This cover closes the underside of a drone's motor pod, shows a light to the ground and shields the spinning motor from knocks at the arm's tip. From the motor's axis, x outward, and the arm's axis height, it meets a flat mount 68 mm across at z = 0.25 with M3 threads at (±18, ±26.5), and a 30 mm wide tube clamp ending at x = −47; it holds a 13 × 19 × 1.6 mm light board and a 14 mm lens, 2 mm thick, at x = 27, facing down. A 68 mm motor bell turns between z = 20 and 42 and blades pass over the cover above z = 46 in flight and above z = 42 when they swing folded, rain that enters the pod must leave, on two arms the cover rests on a leg when folded, and 1,800 are needed a year.

Tub, lamp housing and guard come out of one mould in glass-filled nylon, which takes knocks and suits 1,800 a year. Walls are 2 mm with 1° of draft, and thin to 1.4 mm on the outside of the screw wells. The foot is thicker: 4.7 mm at its outer end, which carries the guard, and up to 7 mm where it blends into the tub beside the drain. These spots cool last and may sink or hold voids, so the first mouldings should be cut open there.

The tub follows the mount and its neck, and is 15 mm deep. Under the outer end a foot reaches down to z = −24. The lens lies on its floor over an 11 mm opening, and the light board rests on a step above.

A guard 4.4 mm thick and 20 mm wide stands up at the tip to z = 41. It clears the bell by 1.8 mm at the bell's lower edge and by 2.2 mm at the guard's top, and stays below the blades, so a bump meets plastic before the motor.

Water collects at two levels, so there are drains at both: a 14 × 4 mm slot in the tub and a smaller slot each side of the lens. The screws sit in tapered wells from below, with 2 mm left under each head.

The foot is open to the sky between the mount's rim and the guard: the gap is 22 mm long, 1.3 mm wide in the middle and 2.6 mm near its ends. The hollow can't end under the rim, for the lens goes in from above and itself reaches x = 34. The rain that falls in leaves by the slots beside the lens, but it wets the light board on its way and would corrode bare copper and solder. So the board is coated with clear acrylic lacquer before it goes in, all over but for the lead's two pads, and these with their solder joints once the lead is on, before the cover is screwed up.

The model, in build123d:

```python
"""Pod cover."""

import math
from build123d import *

WALL = 2
DRAFT = 1
INSIDE_R = WALL / 2  # inside corners of the mouldings
CORNER_R = 4.2
POD_R = 34
POD_BOTTOM = -15
SLEEVE_R = 15
SLEEVE_END = -47
SPLIT = 0.25
BOSS_AT = (18, 26.5)
BOSS_R = 5
FOOT_X, FOOT_L, FOOT_W, FOOT_Z, FOOT_BLEND = 28.5, 23, 26, -24, (10, 19)
TUB_DRAIN_X, TUB_DRAIN, WELL_DRAIN_Y, WELL_DRAIN = 15.3, (14, 4), 8.9, (8, 3.4)
GUARD_T, GUARD_W, GUARD_TOP = 4.4, 20, 41
LIGHT_X = 27
LIGHT_Z = -17
LIGHT_BOARD = (13, 19)
LENS_D = 14
M3_CLEAR = 3.4
UP, DOWN = (Align.CENTER, Align.CENTER, Align.MIN), (Align.CENTER, Align.CENTER, Align.MAX)


def slope(degrees):
    return math.tan(math.radians(degrees))


def quartered(points):
    """A closed outline, or four copies of a place, from its first quarter."""
    half = [*points, *[(-x, y) for x, y in reversed(points)]]
    return half + [(-x, -y) for x, y in half]


def corners(sketch):
    """The vertices of a sketch at which its outline has a kink."""
    def kinked(vertex):
        a, b = (e.tangent_at(0 if (e @ 0 - Vector(vertex)).length < 1e-4 else 1) for e in sketch.edges() if e.distance_to(vertex) < 1e-4)
        return abs(a.dot(b)) < 0.999
    return sketch.vertices().filter_by(kinked)


def pod_plan(start):
    """The pod from above: a disc with four screw bosses, and a neck that begins at start."""
    with BuildSketch() as plan:
        Circle(POD_R)
        with Locations((start / 2, 0)):
            Rectangle(-start, 2 * SLEEVE_R)
        with Locations(quartered([BOSS_AT])):
            Circle(BOSS_R)
        fillet(corners(plan.sketch_local).filter_by(lambda v: v.X > start + 1), CORNER_R)
    return plan.sketch


def pod_cover_body():
    """The cover below its rim as one solid: tub and light foot, less the screw wells."""
    with BuildPart() as body:
        extrude(pod_plan(SLEEVE_END + 0.4), SPLIT - POD_BOTTOM, taper=DRAFT)
        mirror(about=Plane.XY.offset(SPLIT / 2), mode=Mode.REPLACE)
        with BuildSketch(Plane.XY.offset(SPLIT)):
            with Locations((FOOT_X, 0)):
                RectangleRounded(FOOT_L, FOOT_W, 4)
        extrude(amount=FOOT_Z - SPLIT, taper=DRAFT)
        fillet(body.edges().group_by(Axis.Z)[0], 3)
        with BuildSketch(Plane.XY.offset(POD_BOTTOM)) as root:  # the foot blends into the tub
            with Locations((FOOT_X - FOOT_L / 2, 0)):
                RectangleRounded(2 * FOOT_BLEND[0] - 2, FOOT_BLEND[1] + 2, 3)
        with BuildSketch(Plane.XY.offset(FOOT_Z + 1)) as toe:
            with Locations((FOOT_X - FOOT_L / 2 + 4, 0)):
                RectangleRounded(FOOT_BLEND[0], FOOT_BLEND[1], 3)
        loft(ruled=True)
        with Locations([(x, y, SPLIT - WALL) for x, y in quartered([BOSS_AT])]):
            Cone(3.4, 3.1, 16, align=DOWN, mode=Mode.SUBTRACT)
    return body.part


def pod_cover_room():
    depth = SPLIT - POD_BOTTOM - WALL
    with BuildPart() as room:
        with BuildSketch(Plane.XY.offset(SPLIT)) as plan:
            Circle(POD_R - WALL)
            with Locations((SLEEVE_END + 0.4 + WALL + 15, 0)):
                Rectangle(30, 2 * (SLEEVE_R - WALL))
            with Locations(quartered([BOSS_AT])):
                Circle(BOSS_R, mode=Mode.SUBTRACT)
            fillet(corners(plan.sketch_local), 1.5 * INSIDE_R)
        extrude(amount=-depth, taper=DRAFT)
        fillet(room.edges().group_by(Axis.Z)[0], INSIDE_R)
        for width, top, floor in ((FOOT_W - 2 * WALL, SPLIT, LIGHT_Z), (LIGHT_BOARD[1] - 3, LIGHT_Z, FOOT_Z + WALL)):  # the light board lies on the step, lacquered: rain falls in past the mount's rim
            with BuildSketch(Plane.XY.offset(top)):
                with Locations((LIGHT_X + 0.3, 0)):
                    RectangleRounded(16 - 2 * (SPLIT - top) * slope(DRAFT), width, 2)
            extrude(amount=floor - top, taper=DRAFT)
        with Locations((LIGHT_X, 0, FOOT_Z)):
            Cylinder(LENS_D / 2 - 1.5, WALL, align=UP)
        with BuildSketch(Plane.XY.offset(POD_BOTTOM + WALL)):  # drains and vents: one for the tub, and one each side of the lens
            with Locations((TUB_DRAIN_X, 0)):
                SlotOverall(*TUB_DRAIN, rotation=90)
            with Locations((LIGHT_X, WELL_DRAIN_Y), (LIGHT_X, -WELL_DRAIN_Y)):
                SlotOverall(*WELL_DRAIN)
        extrude(amount=FOOT_Z - POD_BOTTOM - WALL, taper=DRAFT)
        with Locations([(x, y, SPLIT) for x, y in quartered([BOSS_AT])]):
            Cylinder(M3_CLEAR / 2, WALL, align=DOWN)
    return room.part


def pod_guard():
    with BuildPart() as guard:
        with BuildSketch(Plane.XY.offset(SPLIT)):
            with Locations((FOOT_X + (FOOT_L - GUARD_T) / 2 - 0.1, 0)):
                RectangleRounded(GUARD_T, GUARD_W, 2)
        extrude(amount=GUARD_TOP - SPLIT, taper=DRAFT)
        fillet(guard.edges().group_by(Axis.Z)[-1], 1)
    return guard.part


with BuildPart() as cover:
    add(pod_cover_body())
    add(pod_cover_room(), mode=Mode.SUBTRACT)
    add(pod_guard())

result = cover.part
```
